Under the water tank of our chiller we need a tray that catches condensation, leaks and overflow, and keeps them off the motors below. Quantity: 400 a year. Datum: cabinet's front left corner on the floor; x right, y back, z up, mm.

- Deck: top at z = 337.2. Two screw heads stand on it at (73, 115) and (73, 145), 8 wide and 3.1 high.
- Tank: full, it holds 8 kg of water. Its feet are 2 above the deck, x 26 to 290, y 68 to 98 and 460 to 490, with M4 screws at x = 88 and 228, y = 74 and 484. Its top frame spans x 8 to 308, y 80 to 478.
- Tank outlet: points down at (75, 245), with a 17 mm collar that ends at z = 344.2. The pump's suction hose, 19 mm wide, is pushed on from below through a 30 mm deck hole.
- Drain: at (140, 370), over a 30 mm deck hole; a spigot of 10 mm bore goes under it.

Stay within x 3 to 314 and y 62 to 499.

The tray is wide and shallow, and 400 a year won't pay for an injection mould. I vacuum form it from 2 mm ABS, which sets the tank's feet at the asked height. The walls lean out by 10° so that it leaves the tool, and the floor's edge is rounded.

The floor is 302 by 430 mm. With the lean, the mouth is just wider than the tank's top frame, so drips from that edge land inside. The wall is 10 mm high.

The tank's outlet has to pass through the floor. I raise the floor 5 mm there and put a 20 mm hole in the top of the boss. Water can then stand 5 mm deep before any runs down beside the outlet. Two smaller bosses clear the screw heads by 1.9 mm, so the tray lies flat on the deck.

The drain is a 10 mm hole, equal to the spigot's bore. Four 5 mm holes take the tank's screws. They lie below the standing water, so the tank's feet must be bedded in sealant round them; otherwise it leaks past the screws onto the deck and the pump's motor.

CAD program (FreeCAD, mm):

```python
"""Drip tray."""

import math
import FreeCAD as App
import Part
from FreeCAD import Vector

T = 1.2  # the deck's sheet
LIP = 10
INSET = 12
DECK = 336
DECK_TOP = DECK + T
M4_CLEAR = 5
CORE_X, CORE_L = 215, 260
TRAY, TRAY_T, TRAY_H, TRAY_DRAFT, TRAY_BOSS = (302, 430), 2, 10, 10, 5
TANK_X0, TANK_X1, TANK_Y0, TANK_Y1 = 26, 290, 98, 460
TANK_X = (TANK_X0 + TANK_X1) / 2
TANK_Y = (TANK_Y0 + TANK_Y1) / 2
HOSE_13 = (13, 19)
PUMP_X = 75
TANK_OUT, TRAY_OUT = (PUMP_X, 245), (140, 370)
CORE_FLANGES = [CORE_X + side * (CORE_L / 2 + INSET) for side in (-1, 1)]
SCREWS = {
    "core top": [(x, y) for x in CORE_FLANGES for y in (115, 145)],
    "tank": [(TANK_X + x, y) for y in (TANK_Y0 - 24, TANK_Y1 + 24) for x in (-70, 70)],
}


def waterway(hose):
    return 10 if hose == HOSE_13 else 6


TRAY_BOSSES = [(TANK_OUT, 30), *[(point, 14) for point in SCREWS["core top"][:2]]]  # round the suction hose, and over two screws


def outline(length, width, radius, z):
    """A rounded rectangle about the tank's centre."""
    x, y = length / 2 - radius, width / 2 - radius
    corners = [(x, y), (-x, y), (-x, -y), (x, -y)]
    arcs = [
        Part.makeCircle(radius, Vector(TANK_X + cx, TANK_Y + cy, z), Vector(0, 0, 1), 90 * i, 90 * (i + 1))
        for i, (cx, cy) in enumerate(corners)
    ]
    edges = []
    for arc, following in zip(arcs, arcs[1:] + arcs[:1]):
        edges += [arc, Part.makeLine(arc.Vertexes[-1].Point, following.Vertexes[0].Point)]
    return Part.Wire(edges)


def tray_body(wall):
    """The tray as a solid, less this much wall."""
    inset = wall * math.tan(math.radians(45 - TRAY_DRAFT / 2))
    flare = TRAY_H * math.tan(math.radians(TRAY_DRAFT))
    length, width, radius = TRAY[0] - 2 * inset, TRAY[1] - 2 * inset, LIP - inset
    base = DECK_TOP + wall
    body = Part.makeLoft(
        [
            outline(length, width, radius, base),
            outline(length + 2 * flare, width + 2 * flare, radius + flare, base + TRAY_H),
        ],
        True,
        True,
    )
    for point, d in TRAY_BOSSES:
        top = d - TRAY_T + wall
        body = body.cut(Part.makeCone((top + TRAY_BOSS) / 2, top / 2, TRAY_BOSS, Vector(*point, base)))
    bottom_edges = [e for e in body.Edges if abs(e.CenterOfMass.z - base) < 0.001]
    return body.makeFillet(TRAY_T + 1 - wall, bottom_edges)


tray = tray_body(0).cut(tray_body(TRAY_T))

holes = [
    Part.makeCylinder((HOSE_13[1] + 1) / 2, TRAY_T, Vector(*TANK_OUT, DECK_TOP + TRAY_BOSS)),
    Part.makeCylinder(waterway(HOSE_13) / 2, TRAY_T, Vector(*TRAY_OUT, DECK_TOP)),
]
holes += [Part.makeCylinder(M4_CLEAR / 2, TRAY_T, Vector(*point, DECK_TOP)) for point in SCREWS["tank"]]
for hole in holes:
    tray = tray.cut(hole)

result = tray
Part.show(result)
```
